When a 129 g quadcopter bumps a wall at 1 m/s (65 mJ), this part should keep the wall off one propeller, whose blades reach 66.5 mm from the rotor axis and stay above z = 19 near their tips. Taking the rotor axis at the arm's seam as origin, x outboard, it mounts from below on a gear case shaped as two circles joined by tangents, 10 mm in radius on the axis and 6.4 mm at x = -9.45, measured at its foot at z = -18.6 and flaring 1° upward, and against a seat at z = -7 with one 1.4 x 5 mm screw at x = -20.5. The craft's width limit leaves 86 mm from the axis toward each outer side; a buyer must be able to replace it, and 400,000 are needed yearly.

The part should bend and come back, so it is polypropylene, injection moulded, with thin bars and a rib under each.

A rim 5 mm wide spans 125° at 84 mm outer radius. Two struts carry it, each forking 56 mm from the axis so that the rim is held at four places. The struts climb only 8° under the blades, which leaves the blades room to flex, then 40° beyond the tips up to the rim. With their ribs they are about 6.8 mm high at the root and 5 mm at the knee, since the bending moment is greatest at the root.

A 0.9 mm sleeve slides over the gear case and takes the twist, so one screw through a 1.6 mm tab is enough. The sleeve is deepest on the strut side.

I estimate 60 to 80 mJ before the blades are reached at mid-rim, but only 35 mJ at the rim's ends. The ends fall short, and both figures need a test.

The part in build123d (millimetres):

```python
"""Guard."""

import math
from build123d import *

DRAFT = 1.0
FINE_DRAFT = 0.6
CASE_R, CASE_MOTOR_R, CASE_BOTTOM = 10, 6.4, -18.6  # gear case at its bottom
GUARD_SEAT = -7
GUARD_SCREW_AT = -20.5
CLEAR_D = 1.6
MODULE = 0.3
PINION_TEETH = 10
GEAR_TEETH = 53
CENTRES = MODULE * (PINION_TEETH + GEAR_TEETH) / 2  # between the centres of the gear case's two circles
RIM_CENTRE, RIM_R, RIM_W, RIM_END = 3, 81.5, 5, 62.5
HORN_R, HORN_TURN = 6, 150  # the rim's ends turn back toward the forks
STRUT_W, STRUT_ROOT, FORK, BRACE_MID, BRACE_END = 4.8, (3, 7), (42.5, 37), (62, 34), 19.5
ROOT_T, GUARD_T, RIM_T, TAB_T = 1.35, 0.9, 1.1, 1.6  # the bars at the root, the knee and the rim; the screw's tab
RIB_W, RIB_ROOT_H, RIB_KNEE_H, RIM_RIB_H = 0.8, 5.9, 4.3, 2.4  # a rib runs under every bar
DISH_FLAT, DISH_KNEE, DISH_RISE, DISH_STEEP, DISH_BEND = 13, 66, 8, 40, 10  # the struts stay low until past the blade tips, then rise to the rim
SLEEVE_T, SLEEVE_H = 0.9, 7
SLEEVE_FOOT = Plane(Pos(0, 0, GUARD_SEAT - SLEEVE_H) * Rot(0, 14, 0))  # the sleeve is deepest at the struts


def drafted(outline, tip, root, edge=0.0, draft=DRAFT):
    """A block along z: outline(0) at its tip, outline(more) toward its root; edge rounds the tip."""
    with BuildPart() as block:
        extrude(Pos(0, 0, root) * outline(abs(root - tip) * math.tan(math.radians(draft))), amount=abs(root - tip), dir=(0, 0, tip - root), taper=draft)
        if edge:
            fillet(block.edges().group_by(Axis.Z)[-1 if tip > root else 0], edge)
    return block.part


def drop(r0, r1, apart):
    """An outline for drafted(): a circle at the origin and one inboard of it, joined by tangents."""
    def outline(more):
        a, b, sin = r0 + more, r1 + more, (r0 - r1) / apart
        cos = math.sqrt(1 - sin * sin)
        with BuildSketch() as sketch:
            with BuildLine():
                big = ThreePointArc((-a * sin, -a * cos), (a, 0), (-a * sin, a * cos))
                small = ThreePointArc((-apart - b * sin, b * cos), (-apart - b, 0), (-apart - b * sin, -b * cos))
                Line(big @ 1, small @ 0)
                Line(small @ 1, big @ 0)
            make_face()
        return sketch.sketch
    return outline


def oval(length, width):
    return lambda more: Pos((length - width) / 2, 0) * drop(width / 2, width / 2, length - width)(more)


def dish(above, below):
    """What lies between two heights over the guard's middle surface; each is one height, or three: at the root, the knee and the rim."""
    flat, brim = GUARD_SEAT - GUARD_T / 2, RIM_R + RIM_W + 2
    knee = flat + (DISH_KNEE - DISH_FLAT) * math.tan(math.radians(DISH_RISE))
    high = knee + (brim - DISH_KNEE) * math.tan(math.radians(DISH_STEEP))

    def line(lift):
        a, b, c = lift if isinstance(lift, tuple) else (lift,) * 3
        c = b + (c - b) * (brim - DISH_KNEE) / (RIM_R - DISH_KNEE)
        return FilletPolyline((0, flat + a), (DISH_FLAT, flat + a), (DISH_KNEE, knee + b), (brim, high + c), (2 * RIM_R, high + c), radius=DISH_BEND)

    with BuildPart() as shape:
        with BuildSketch(Plane.XZ):
            with BuildLine() as profile:
                top, bottom = line(above), line(below)
                add([top, bottom])
                Line(top @ 0, bottom @ 0)
                Line(top @ 1, bottom @ 1)
            make_face()
        revolve(axis=Axis.Z)
    return shape.part.rotate(Axis.Z, 180).translate((RIM_CENTRE, 0, 0))


def sleeve_outline(more):
    """The gear case's outline at the foot of the guard's sleeve, and so much more."""
    more += (GUARD_SEAT - SLEEVE_H - CASE_BOTTOM) * math.tan(math.radians(DRAFT))
    return drop(CASE_R + more, CASE_MOTOR_R + more, CENTRES)


def on_rim(r, angle):
    return Vector(RIM_CENTRE, 0) + Vector(r, 0).rotate(Axis.Z, angle)

with BuildLine() as rim:
    bow = CenterArc((RIM_CENTRE, 0), RIM_R, -RIM_END, 2 * RIM_END)
    turn = CenterArc(on_rim(RIM_R - HORN_R, RIM_END), HORN_R, RIM_END, HORN_TURN)
    horn = TangentArc(turn @ 1, Vector(FORK) + (0, 0.2), tangent=turn % 1)
    mirror([turn, horn], about=Plane.XZ)
with BuildLine() as brace:
    ThreePointArc(FORK, BRACE_MID, on_rim(RIM_R, BRACE_END))
with BuildSketch() as fork:
    SlotArc(brace.wire(), STRUT_W)
    SlotCenterPoint((Vector(STRUT_ROOT) + FORK) / 2, FORK, STRUT_W)
    mirror(about=Plane.XZ)
with BuildSketch() as plan:
    SlotArc(rim.wire(), RIM_W)
    add(fork.sketch)
    crotches = [v for v in plan.vertices() if min((Vector(v.X, abs(v.Y)) - p).length for p in (FORK, on_rim(RIM_R, BRACE_END))) < 2 * STRUT_W]
    fillet(crotches, 1.5)
with BuildPart() as web:
    extrude(plan.sketch, amount=40, both=True)
    add(dish((GUARD_T / 2, GUARD_T / 2, RIM_T / 2), (GUARD_T / 2 - ROOT_T, -GUARD_T / 2, -RIM_T / 2)), mode=Mode.INTERSECT)
    flanks = web.faces().filter_by(lambda f: abs(f.normal_at().Z) < 0.01)
    fillet([e for e in flanks.edges() if abs(e.tangent_at().Z) < 0.99], 0.3)
with BuildPart() as rib:
    strut = Vector(FORK) - STRUT_ROOT
    with Locations(Pos(Vector(STRUT_ROOT) + strut / 2) * Rot(0, 0, math.degrees(math.atan2(strut.Y, strut.X)))):
        add(drafted(oval(strut.length + RIB_W, RIB_W), GUARD_SEAT - SLEEVE_H - 1, 5, draft=FINE_DRAFT))
    with BuildSketch(Plane.XY.offset(16)):
        SlotArc(brace.wire(), RIB_W + 0.42)
    extrude(amount=-24, taper=FINE_DRAFT)
    add(dish(0, tuple(-GUARD_T / 2 - h for h in (RIB_ROOT_H, RIB_KNEE_H, RIM_RIB_H - 0.3))), mode=Mode.INTERSECT)
with BuildPart() as rim_rib:
    with BuildSketch():
        SlotArc(bow, RIB_W + 0.05)
    extrude(amount=16)
    with BuildSketch(Plane.XY.offset(16)):
        SlotArc(Wire([turn, horn]), RIB_W + 0.35)
    horn_rib = extrude(amount=-22, taper=FINE_DRAFT)
    mirror(horn_rib, about=Plane.XZ)
    add(dish(0, -GUARD_T / 2 - RIM_RIB_H), mode=Mode.INTERSECT)
with BuildPart() as sleeve:  # slides over the gear case
    add(drafted(sleeve_outline(0.05 + SLEEVE_T), GUARD_SEAT - SLEEVE_H, GUARD_SEAT))
    split(bisect_by=SLEEVE_FOOT, keep=Keep.TOP)
with BuildPart() as guard:
    add(web.part)
    add([rib.part, rib.part.mirror(Plane.XZ)])
    add(rim_rib.part)
    add(sleeve.part)
    with BuildSketch(Plane.XY.offset(GUARD_SEAT)):
        SlotCenterPoint((GUARD_SCREW_AT + 3, 0), (GUARD_SCREW_AT, 0), 5)
    extrude(amount=-TAB_T)
    add(drafted(sleeve_outline(0.05), GUARD_SEAT - SLEEVE_H, GUARD_SEAT + 1), mode=Mode.SUBTRACT)
    with Locations((GUARD_SCREW_AT, 0)):
        Hole(CLEAR_D / 2)

result = guard.part
```
